Wheels on a tracked vehicle run in pairs, one each side of a welded steel carrier. Design the fixed axle that joins a pair; every station uses the same one, 720 a year in all.

The datum is the axle's middle. Each wheel's bearing has a 17 mm bore and is 17.5 mm wide; its inner face lies 58.5 mm from the datum. An M10 × 20 flange bolt must clamp the inner ring at each end. The carriers will be bored to suit and welded to the axle. The narrowest that bears the vehicle's weight is 46 mm over its outer faces.

The hull's side stands 115 mm from the datum, and the inner wheel, 38 mm wide, must slide off there without removing the axle.

In the worst case one wheel bears 3.8 kN, half the laden vehicle. In turns the track also pushes it sideways with 0.5 kN, up to 75 mm from the axis. Mud and water everywhere.

The wheel's load bends the axle most where it leaves the narrowest carrier, 44 mm from the bearing's middle: 3.8 kN × 44 mm = 167 N m. At 22 mm diameter that is 160 MPa, and the side push of 0.5 kN × 75 mm adds 36 MPa. S355 bears both, and also welds well. The axle is turned from bar, the same at both ends.

Each end steps down to a 16.98 mm seat, over which the bearing slides. The shoulder at 58.5 mm locates the inner ring. Here the thread weakens the section, but the wheel's load has a lever of only 9 mm and gives about 80 MPa; the side push adds 89 MPa.

The seat is 16 mm long, 1.5 mm less than the bearing, so the bolt clamps the ring and not the axle's end. M10 threads, 24 mm deep, take the whole bolt. The axle thus ends 74.5 mm from the middle, and the 38 mm wheel comes off beside the hull with 2.5 mm to spare.

The model, in build123d:

```python
"""Axle."""

from build123d import *

DISC_GAP = 80
DISC_W = 38
WHEEL_BEARING, AXLE_D = (17, 40, 17.5), 22  # 3203-2RS
HUB_LIP = 2
AXLE_TAP = (24, 29)


def turned(profile):
    """A piece turned from a profile of (diameter, z) corners."""
    with BuildPart() as piece:
        with BuildSketch(Plane.XZ):
            Polygon(*[(d / 2, z) for d, z in profile], align=None)
        revolve(axis=Axis.Z)
    return piece.part


SEAT_Z = DISC_W - HUB_LIP - WHEEL_BEARING[2]
BEARING_AT = DISC_GAP / 2 + SEAT_Z
AXLE_END = BEARING_AT + WHEEL_BEARING[2] - 1.5  # short enough for the inner wheel to come off beside the hull


def axle_profile():
    """Half of the axle, from its end to its middle."""
    seat = WHEEL_BEARING[0] - 0.02
    return [(seat - 1.6, AXLE_END), (seat, AXLE_END - 0.8), (seat, BEARING_AT), (AXLE_D - 1, BEARING_AT), (AXLE_D, BEARING_AT - 0.5)]


with BuildPart() as axle:
    add(turned([(0, AXLE_END), *axle_profile(), (AXLE_D, 0), (0, 0)]))
    with Locations((0, 0, AXLE_END)):
        Hole(5, AXLE_TAP[0])  # M10
        Hole(4.25, AXLE_TAP[1])
    mirror(about=Plane.XY)

result = axle.part
```
